This part carries the thumb's drive on a hand exoskeleton, beside and below the plate on the back of the hand. Ten a year, indoors.

Coordinates in mm: x to the wrist, y to the little finger, z off the hand; the plate's top is z = −19.

- Plate: a side slot from x = −9 to 75, with its inner wall at y = −11 and its ceiling at z = −21; up to x = 17 it also has a floor, at z = −28.3. A recess under the deck, z = −28 to −24, runs from x = 49.7 to 75 and to y = 11.3.
- M3 screws come down through the plate at (30, −17) and (69, −17) to z = −21, and at (56, −5), (56, 5) and (69, 5) to z = −24.
- Drive seat: centre (92, −22.4, −63.8), facing outward and 40° down. The foot is 17 wide, from 23 up the slope to 13.5 down. Two M3 screws enter it from behind, 4 up the slope and 4.5 to each side; a 2 mm dowel stands out 2 mm, 17 up.
- A 15 mm webbing loop takes an M3 screw at (30.5, −24.9, −34.2), facing outward and 38° down.
- Load: 0.48 Nm from the drive, 5.6 N at the thumb's tip.

The bracket has to join two planes at odd angles, and only ten are needed, so I print it in ABS. It prints on the flat top of its bar, with supports under the tab and the drive's pad.

The bar is 20 mm wide and 7 mm deep, and fills the plate's slot. Its two screws lie on one line, y = −17, so on its own it could rock about that line when the drive pulls sideways. A 4 mm tab therefore laps under the deck and takes the other three screws, which spreads the rows over 22 mm.

At the wrist end a web 24 mm long runs down to a 7 mm thick pad for the drive. The drive's screw heads sit in counterbores that leave 4 mm of plastic under their washers. The threads for plate and loop are inserts melted into 4 mm holes, because these joints are reopened for service. A rounded lug under the bar gives the webbing its sloping seat.

The part in OpenSCAD (millimetres):

```openscad
// Thumb bracket.

$fn = 96;

eps = 0.01;
SLIP = 0.15;  // a side, in printed sockets
LEAD = 0.3;  // lead-in chamfers
THUMB_AXIS = [92, -37, -76];  // the thumb drive on the hand
THUMB_TILT = 130;
DOWEL_D = 2;
DOWEL_L = 6;
M3_CLEAR = 3.4;
M3_WASHER_OUTER = 7;
WASHER_PLAY = 0.4;
BAR_INSERT_D = 4;
BAR_INSERT_L = 4;
AXIS_HEIGHT = 19;
BASE_T = 4;
FRAME_SCREWS = [[-4.5, 4], [4.5, 4]];
FRAME_DOWEL = [0, 17];
FRAME_GRIP = 4;
DECK_END = 75;
BAR_FRONT = -9;
BAR_OUT = -31;
BAR_IN = -11;
BAR_TOP = -21;
BAR_BOTTOM = -28;
BAR_R = 2;
BAR_SCREWS = [[30, -17], [69, -17]];  // their heads, on top of the plate, lie clear of the pins of a circuit board that stands over it
TAB_FRONT = 50;  // the bar's half lap under the deck
TAB_END = 11;
TAB_TOP = -24;
TAB_R = 3;
TAB_SCREWS = [[56, -5], [56, 5], [69, 5]];
BRACKET_FRONT = 81;
BRACKET_BACK = 105;
BRACKET_PAD = [-24, 23];
BRACKET_PAD_T = 7;
BRACKET_R = 2.5;
STRAP_T = 1.5;
LOOP_AT = [30.5, -25.5, -34.7];
LOOP_TILT = 38;
LOOP_W = 15;
LUG_L = 11;  // the loop's seat under the bar: it faces outward and down, and ends above the hand's skin, which is at z = -39
LUG_DROP = 5.5;
LUG_R = 2.5;
LUG_EDGE_R = 1;

STEPS = $fn / 8;  // facets in a rounded corner or edge

function unit(v) = v / norm(v);

// A counterclockwise outline with a radius at each corner. The inset moves
// every side inward, except the one that closes the outline.
function outline(points, radii, inset = 0) =
    let (n = len(points))
    [for (i = [0 : n - 1])
        let (
            p = points[i],
            u = unit(p - points[(i + n - 1) % n]),
            v = unit(points[(i + 1) % n] - p),
            k = cross(u, v),
            r = sign(k) * radii[i],
            c = p + r * (v - u) / k,
            start = atan2(u.y, u.x) - 90,
            turn = atan2(k, u * v)
        )
        each radii[i] == 0
            ? [p + ((i == 0 ? 0 : inset) * v - (i == n - 1 ? 0 : inset) * u) / k]
            : [for (j = [0 : STEPS])
                let (a = start + turn * j / STEPS)
                c + (r - inset) * [cos(a), sin(a)]]
    ];

// Stations [x, inset] of a rounded edge at the front or the back of a prism.
function front_edge(x, r) =
    [for (i = [0 : STEPS]) let (a = 90 - 90 * i / STEPS) [x + r - r * sin(a), r - r * cos(a)]];
function back_edge(x, r) =
    [for (i = [0 : STEPS]) let (a = 90 * i / STEPS) [x - r + r * sin(a), r - r * cos(a)]];

// A prism along x, from an outline in y and z.
module prism(points, radii, stations) {
    rings = [for (s = stations) [for (p = outline(points, radii, s[1])) [s[0], p.x, p.y]]];
    n = len(rings[0]);
    m = len(rings);
    polyhedron(
        points = [for (ring = rings) each ring],
        faces = [
            [for (i = [0 : n - 1]) i],
            [for (i = [n - 1 : -1 : 0]) (m - 1) * n + i],
            for (k = [0 : m - 2], i = [0 : n - 1])
                let (
                    j = (i + 1) % n,
                    a = k * n + i,
                    b = (k + 1) * n + i,
                    c = (k + 1) * n + j,
                    d = k * n + j
                )
                each [[a, b, c], [a, c, d]]
        ],
        convexity = 6
    );
}

// A hole down from a face, with a lead-in at its mouth.
module bore(d, depth, lead = 0) {
    translate([0, 0, -depth])
        cylinder(d = d, h = depth + eps);
    if (lead > 0)
        translate([0, 0, -lead])
            cylinder(r1 = d / 2, r2 = d / 2 + lead + eps, h = lead + eps);
}

module at_thumb_drive() {
    translate(THUMB_AXIS) rotate([THUMB_TILT, 0, 0]) children();
}

// z points into the loop
module at_loop_seat() {
    translate(LOOP_AT) rotate([LOOP_TILT, 0, 0])
        translate([0, STRAP_T / 2, 0]) rotate([90, 0, 0]) children();
}

// Holes for a drive frame's screws and dowel.
module drive_seat(depth) {
    for (p = FRAME_SCREWS)
        translate([p.x, p.y, -AXIS_HEIGHT]) {
            bore(M3_CLEAR, FRAME_GRIP + eps);
            translate([0, 0, -FRAME_GRIP - depth])
                cylinder(d = M3_WASHER_OUTER + WASHER_PLAY, h = depth);
        }
    translate([FRAME_DOWEL.x, FRAME_DOWEL.y, -AXIS_HEIGHT])
        bore(DOWEL_D + 2 * SLIP, DOWEL_L - BASE_T + 0.5, LEAD);
}

// The bar's tab, which runs on into the bar.
module bar_tab() {
    translate([0, 0, BAR_BOTTOM])
        linear_extrude(TAB_TOP - BAR_BOTTOM)
            polygon(outline(
                [[TAB_FRONT, BAR_IN - 1], [DECK_END, BAR_IN - 1], [DECK_END, TAB_END], [TAB_FRONT, TAB_END]],
                [0, 0, 0, TAB_R]));
}

// Points [y, z] on the drive's pad and on the loop's seat.
function on_pad(y, depth) = [
    THUMB_AXIS.y - y * cos(THUMB_TILT) + (AXIS_HEIGHT + depth) * sin(THUMB_TILT),
    THUMB_AXIS.z - y * sin(THUMB_TILT) - (AXIS_HEIGHT + depth) * cos(THUMB_TILT)
];
function on_loop(across) = [
    LOOP_AT.y + STRAP_T / 2 * cos(LOOP_TILT) - across * sin(LOOP_TILT),
    LOOP_AT.z + STRAP_T / 2 * sin(LOOP_TILT) + across * cos(LOOP_TILT)
];

module lug() {
    prism(
        [on_loop(LOOP_W / 2 + 1.5), on_loop(-LUG_DROP),
         [BAR_IN - LUG_EDGE_R, BAR_BOTTOM], [BAR_IN - LUG_EDGE_R, BAR_BOTTOM + LUG_R]],
        [0, LUG_R, 0, 0],
        concat(front_edge(LOOP_AT.x - LUG_L / 2, LUG_EDGE_R),
               back_edge(LOOP_AT.x + LUG_L / 2, LUG_EDGE_R)));
}

module web() {
    r = BRACKET_R + 0.5;
    prism(
        [[BAR_OUT, BAR_TOP],
         on_pad(BRACKET_PAD[0], 0), on_pad(BRACKET_PAD[1], 0),
         on_pad(BRACKET_PAD[1], BRACKET_PAD_T), on_pad(4, BRACKET_PAD_T),
         [BAR_IN, BAR_BOTTOM], [BAR_IN, BAR_TOP]],
        [0, r, r, r, r, 0, 0],
        concat(front_edge(BRACKET_FRONT, BRACKET_R - 0.5), [[BRACKET_BACK, 0]]));
}

module bar() {
    prism(
        [[BAR_OUT, BAR_BOTTOM], [BAR_IN, BAR_BOTTOM], [BAR_IN, BAR_TOP], [BAR_OUT, BAR_TOP]],
        [BAR_R, 0, 0, 0],
        [[BAR_FRONT, 0], [BRACKET_FRONT + BRACKET_R, 0]]);
}

difference() {
    union() {
        web();
        bar();
        bar_tab();
        lug();
    }
    at_loop_seat() bore(BAR_INSERT_D, BAR_INSERT_L + 1.5);
    at_thumb_drive() drive_seat(25);
    for (p = BAR_SCREWS)
        translate([p.x, p.y, BAR_TOP]) bore(BAR_INSERT_D, BAR_INSERT_L + 1);
    for (p = TAB_SCREWS)
        translate([p.x, p.y, TAB_TOP]) bore(BAR_INSERT_D, TAB_TOP - BAR_BOTTOM + eps);
}
```
